Top board of a tall, open bookcase. Besides closing the case, it is where the furniture is tied to the wall against toppling.

Measured from the board's middle and rear edge:

- 1,100 mm long outside, 1,062 mm inside, meeting both side walls on 45° planes.
- Dowels in those joints: 6 x 25, square to the joint, at depths 45, 140 and 235, 6 mm from the inner corner, half in each board.
- Finished depth 280 mm with 2 mm of ash edging.
- A 4 mm back panel reaches 11.5 mm past the inner face; its front face is at depth 5.
- Two steel angles lie on the upper face, 400 mm left and right of the middle, their front tips at depth 65. Each has 4 mm screws at depths 28 and 53, entering 14 mm.
- Each angle pulls rearward with 100 N, acting 20 mm below the upper face.
- The underside is visible. 400 a year.

The wall fixing must hold without marking the visible underside. In a 19 mm board, 2.8 mm pilots 15 mm deep take the screws and leave 4 mm of wood below.

The rearward pull also tries to peel the angle up at the rear. About 100 x 20 = 2,000 Nmm, resisted by the rear screw 37 mm from the angle's front tip, gives 54 N of lift. That is a light load for a 4 mm screw with 14 mm in plywood.

The board is veneered plywood with ash on both faces, edged on the front and then cut at 45°, so no end grain shows. The dowel holes go in square to the mitre, 13 mm deep. Near the inner corner they have the most wood in front of them.

A rebate 12 mm wide and 5 mm deep runs the full length for the back panel. The router cuts it from the inner face; the pilots are bored from the other.

The model, in FreeCAD:

```python
"""Hutch top, modelled upside down: underside on z = 0, upper face on z = -19, rear edge on y = 0."""

import math

import FreeCAD as App
import Part
from FreeCAD import Vector

LEFT, RIGHT = -1, 1
HANDS = (LEFT, RIGHT)
WIDTH = 1100  # also the hutch's height
BOARD = 19  # plywood, bought with ash veneer on both faces
LIPPING = 2
REBATE_W = 12
REBATE_D = 5
INSIDE = WIDTH - 2 * BOARD
PEG_D = 6
PEG_L = 25
GLUE_ROOM = 1
PILOT = {3: 2, 3.5: 2.5, 4: 2.8, 5: 3.5}  # drill for each size of wood screw
PILOT_DEPTH = 15
HUTCH_D = 280
MITRE_Y, MITRE_IN = (-45, -140, -235), 6  # dowels, from the rear and the inner corner
BRACKET_X = 400
BRACKET_HOLES = [(hand * BRACKET_X, y) for hand in HANDS for y in (-28, -53)]


def make_mitred_board():
    profile = Part.makePolygon([
        Vector(-WIDTH / 2, 0, -BOARD),
        Vector(WIDTH / 2, 0, -BOARD),
        Vector(INSIDE / 2, 0, 0),
        Vector(-INSIDE / 2, 0, 0),
        Vector(-WIDTH / 2, 0, -BOARD),
    ])
    board = Part.Face(profile).extrude(Vector(0, -(HUTCH_D - LIPPING), 0))
    rebate = Part.makeBox(
        WIDTH, REBATE_D, REBATE_W, Vector(-WIDTH / 2, -REBATE_D, -REBATE_W)
    )
    board = board.cut(rebate)
    offset = MITRE_IN / math.sqrt(2)
    for hand in HANDS:
        for y in MITRE_Y:
            hole = Part.makeCylinder(
                PEG_D / 2,
                (PEG_L + GLUE_ROOM) / 2,
                Vector(hand * (INSIDE / 2 + offset), y, -offset),
                Vector(-hand, 0, -1),
            )
            board = board.cut(hole)
    return board


result = make_mitred_board()
for x, y in BRACKET_HOLES:
    result = result.cut(Part.makeCylinder(PILOT[4] / 2, PILOT_DEPTH, Vector(x, y, -BOARD)))

Part.show(result)
```
